On the left of a camera pod, this piece is both pivot and driven end of the tilt axis. Along that axis from the pod's middle: the pod's side lies at 26 and has a slot 7 wide and 2 deep with an M3 thread in its floor and, round the thread, a counterbore 6.2 wide and 0.55 deep that holds an O-ring 4 × 1; an X-ring runs from 28 to 31 and a 12 × 21 × 5 bearing from 31 to 36, both in a fork arm that is already in place when the pod is hung. A 28-tooth idler, module 0.8, turns at 22.4 mm centres with its teeth from 36.5 to 40.3. A 3 mm stop pin must stand out beyond them, 7.6 off the axis, to end the travel in a groove. The drive slips at 0.9 N m. Sewage reaches the X-ring and the slot. One per crawler, 150 a year.

The pod hangs between fixed arms, so the pivot has to enter from outside, through the bearing. That puts everything wider than 12 mm at the outer end: a collar of 14.5 against the inner ring, then the gear, with 2 × 22.4/0.8 − 28 = 28 teeth. I cut the teeth into the same piece, since there is no length for a joint between them.

Stainless 420 is turned, hardened and ground where the X-ring runs. The journal is 11.98, and a cone from 10.9 leads it through the seal without cutting it.

A tang 6.96 wide fits the pod's slot and takes the torque, so the M3 screw down the middle only clamps. The screw's head sinks into a 6 mm recess inside the gear. The tang stops 0.2 short of the slot's floor, so its end squeezes the O-ring from 1 to 0.55 + 0.2 = 0.75 and keeps sewage out of the screw's hole and thread.

The stop pin is pressed into a reamed hole of 2.98 through the gear. At 7.6 from the axis it meets the groove with 0.9/0.0076 = 118 N, little for a hardened pin.

The model, in CadQuery:

```python
"""Tilt trunnion."""

import math
import cadquery as cq


def polar(radius, angle):
    return radius * math.cos(math.radians(angle)), radius * math.sin(math.radians(angle))


CLEARANCE = {2: 2.4, 2.5: 2.9, 3: 3.4, 4: 4.5, 5: 5.5, 8: 9}
RAMP = math.tan(math.radians(20))  # slope of the cones that lead a seal into a bore or on to a shaft
TIGHT, SLIP = 0.02, 0.02  # a dowel's hole, and a journal that slides into its bearing, are so much under size
HEAD_MODULE = 0.8
HEAD_FACE = 3.8
TILT_TEETH = 28
FORK_HALF = 36
TILT_GEAR_X = FORK_HALF + 0.5
POD_HALF = 26
TANG_W = 7
TANG_L = 2
TANG_GAP = 0.2
TRUNNION_D = 12 - SLIP
STOP_PIN = (3, 6)
STOP_R = 7.6


def flank(module, teeth, backlash):
    """(radius, half the tooth's angle) up an involute flank of 20 degrees."""
    pitch = module * teeth / 2
    base, root, tip = pitch * math.cos(math.radians(20)), pitch - 1.25 * module, pitch + module
    involute = lambda r: math.tan(a := math.acos(min(base / r, 1))) - a
    low = max(base, root)
    radii = [root] * (low > root + 0.05) + [low + (tip - low) * f for f in (0, 0.35, 1)]
    return [(r, math.degrees((math.pi * module / 2 - backlash) / (2 * pitch) + involute(pitch) - involute(r))) for r in radii]


def backlash(module):
    return round(0.06 * module + 0.02, 2)


def gear_outline(module, teeth, z):
    """Spur teeth; the first one lies on x."""
    side = flank(module, teeth, backlash(module))
    (root, wide), tip = side[0], side[-1][0]
    outline = cq.Workplane("XY", origin=(0, 0, z)).moveTo(*polar(root, -wide))
    for k in range(teeth):
        middle = 360 * k / teeth
        up = [polar(r, middle - a) for r, a in side]
        down = [polar(r, middle + a) for r, a in reversed(side)]
        if len(side) > 3:
            outline = outline.lineTo(*up[1])
        outline = (
            outline.threePointArc(up[-2], up[-1])
            .threePointArc(polar(tip, middle), down[0])
            .threePointArc(down[1], down[2])
        )
        if len(side) > 3:
            outline = outline.lineTo(*down[3])
        outline = outline.threePointArc(
            polar(root, middle + 180 / teeth), polar(root, middle + 360 / teeth - wide)
        )
    return outline.close()


def tip_d(module, teeth):
    return module * (teeth + 2)


TRUNNION_END = TILT_GEAR_X + HEAD_FACE
TRUNNION_COLLAR = FORK_HALF + 0.05
TRUNNION_RECESS = 6
TRUNNION_LAND = POD_HALF + 1.5  # a cone leads the X-ring on to the journal, which starts here
TRUNNION_START = POD_HALF - TANG_L + TANG_GAP
COLLAR_D = 14.5
EDGE = 0.3


def nose(journal):
    return round(journal - 2 * RAMP * (TRUNNION_LAND - POD_HALF), 1)


def tilt_trunnion_profile():
    nose_r = nose(TRUNNION_D) / 2
    tip_r = tip_d(HEAD_MODULE, TILT_TEETH) / 2
    return [
        (nose_r - EDGE, TRUNNION_START),
        (nose_r, TRUNNION_START + EDGE),
        (nose_r, POD_HALF),
        (TRUNNION_D / 2, TRUNNION_LAND),
        (TRUNNION_D / 2, TRUNNION_COLLAR),
        (COLLAR_D / 2, TRUNNION_COLLAR),
        (COLLAR_D / 2, TILT_GEAR_X),
        (tip_r, TILT_GEAR_X),
        (tip_r, TRUNNION_END - EDGE),
        (tip_r - EDGE, TRUNNION_END),
        (TRUNNION_RECESS / 2, TRUNNION_END),
        (TRUNNION_RECESS / 2, FORK_HALF),
        (CLEARANCE[3] / 2, FORK_HALF),
        (CLEARANCE[3] / 2, TRUNNION_START),
    ]


body = cq.Workplane("XZ").polyline(tilt_trunnion_profile()).close().revolve(360, (0, 0, 0), (0, 1, 0))

# the gaps between the teeth
gaps = (
    cq.Workplane("XY", origin=(0, 0, TILT_GEAR_X))
    .circle(tip_d(HEAD_MODULE, TILT_TEETH) / 2 + 1)
    .extrude(HEAD_FACE)
    .cut(gear_outline(HEAD_MODULE, TILT_TEETH, TILT_GEAR_X).extrude(HEAD_FACE))
)

# two flats on the end of the shaft
flats = (
    cq.Workplane("XY", origin=(0, 0, POD_HALF - TANG_L))
    .rect(40, 40)
    .rect(TANG_W - 0.04, 30)
    .extrude(TANG_L)
)

# the stop pin's hole
pin_hole = (
    cq.Workplane("XY", origin=(-STOP_R, 0, TRUNNION_COLLAR))
    .circle((STOP_PIN[0] - TIGHT) / 2)
    .extrude(TRUNNION_END - TRUNNION_COLLAR)
)

result = body.cut(gaps).cut(flats).cut(pin_hole)
```
